Please design the central gear of a 5:1 planetary stage. It meshes with three planets of 27 teeth, module 0.8, 20° pressure angle, straight teeth, whose axes lie 18 mm from its own. The planets are 13 mm wide with 0.5 mm chamfers.

The gear is carried by a shaft end, 21 mm in diameter and of 42CrMo4 at 34 HRC, with a ground 12 mm H6 socket, at least 12.5 mm deep. From that shaft end, the planets reach from 1 to 14 mm, and a wall of their carrier faces the gear at 15.5 mm. Nothing else may hold the gear, as the space round it belongs to the planets. It is pushed into mesh blind, from its socket end.

The worst stage puts 15 N m through it, and 45 N m at an emergency stop, when it must not slip in its socket. It runs in grease for 20,000 h. The yearly number is 18,000.

A centre distance of 18 mm with 27-tooth planets leaves a pitch diameter of 14.4 mm, so 18 teeth. Each mesh carries 15 N m / (3 x 7.2 mm) = 694 N. Over 12 mm of full planet width that is about 233 MPa at the tooth root, and 700 MPa at an emergency stop. I therefore choose 16MnCr5: turned, hobbed, carburised, ground on the shank and honed on the teeth.

The toothed part is 15 mm long, 1 mm more than the planets at each end. The leading end has a 1 mm chamfer that helps it find the planets and ends just where they begin.

There is no room for a key or a nut, so a plain shank is pressed in. It is 12.048 mm in diameter and 12 mm long, and I estimate that it holds 48 N m at the loose limit of the fit. That margin is thin and needs a test. The tooth roots lie at 12.4 mm, so the hob runs out over the shank without marking it.

The model, in CadQuery:

```python
"""Sun large."""

import math
import cadquery as cq

LEAD = 0.5  # lead-in chamfer
GAP = 0.5
SUN = 18
PRESSURE_ANGLE = 20
THINNING = 0.008  # half a mesh's backlash, with honed gears sorted to suit their ring
REAR_WALL = 8
SUN_SEAT = REAR_WALL - GAP  # the sun is wider than its planets

# this gear's stage
module, face = 0.8, 13
shank, shank_length, sun_press = 12, 12, 0.048
window_top = REAR_WALL + face + 2 * GAP  # from the back of the carrier's rear bearing
sun_width = window_top + GAP - SUN_SEAT


def polar(r, angle):
    return r * math.cos(math.radians(angle)), r * math.sin(math.radians(angle))


def flank(module, teeth, radii, thinning):
    """(radius, half the tooth's angle in degrees) on an involute."""
    alpha, pitch = math.radians(PRESSURE_ANGLE), module * teeth / 2
    rolls = [math.acos(min(1, pitch * math.cos(alpha) / r)) for r in radii]
    half = (math.pi * module / 2 - thinning) / (2 * pitch) + math.tan(alpha) - alpha
    return [(r, math.degrees(half - math.tan(roll) + roll)) for r, roll in zip(radii, rolls)]


def toothed(module, teeth, root, tip, thinning, z):
    """A gear's outline with one tooth on +X."""
    start = module * teeth / 2 * math.cos(math.radians(PRESSURE_ANGLE))
    side = flank(module, teeth, [start + share * (tip / 2 - start) for share in (0, 0.08, 0.25, 0.5, 0.75, 1)], thinning)
    step, foot = 360 / teeth, side[0][1]
    wire = cq.Workplane("XY", origin=(0, 0, z)).moveTo(*polar(start, -foot))
    for k in range(teeth):
        turn = step * k
        rise, fall = ([polar(r, turn + way * half) for r, half in side] for way in (-1, 1))
        wire = (
            wire.spline(rise)
            .threePointArc(polar(tip / 2, turn), fall[-1])
            .spline(fall[::-1])
            .lineTo(*polar(root / 2, turn + foot))
            .threePointArc(polar(root / 2, turn + step / 2), polar(root / 2, turn + step - foot))
        )
        if k < teeth - 1:
            wire = wire.lineTo(*polar(start, turn + step - foot))
    return wire.close()


# The teeth are chamfered at the end that slides into mesh; in its ground socket the shank holds
# three times the rated torque, at the loose limit of H6/h6.
tip_radius = module * (SUN + 2) / 2
shank_radius = (shank + sun_press) / 2
blank = (
    cq.Workplane("XZ")
    .polyline([
        (0, sun_width),
        (tip_radius - 2 * GAP, sun_width),
        (tip_radius, sun_width - 2 * GAP),
        (tip_radius, 0),
        (shank_radius, 0),
        (shank_radius, -shank_length + LEAD),
        (shank_radius - LEAD, -shank_length),
        (0, -shank_length),
    ])
    .close()
    .revolve(360, (0, 0), (0, 1))
)

# They reach a little past the turned blank, which gives them their tips.
outer_teeth = toothed(
    module, SUN, module * (SUN - 2.5), module * (SUN + 2.2), THINNING, -shank_length
).extrude(shank_length + sun_width)

result = blank.intersect(outer_teeth)
```
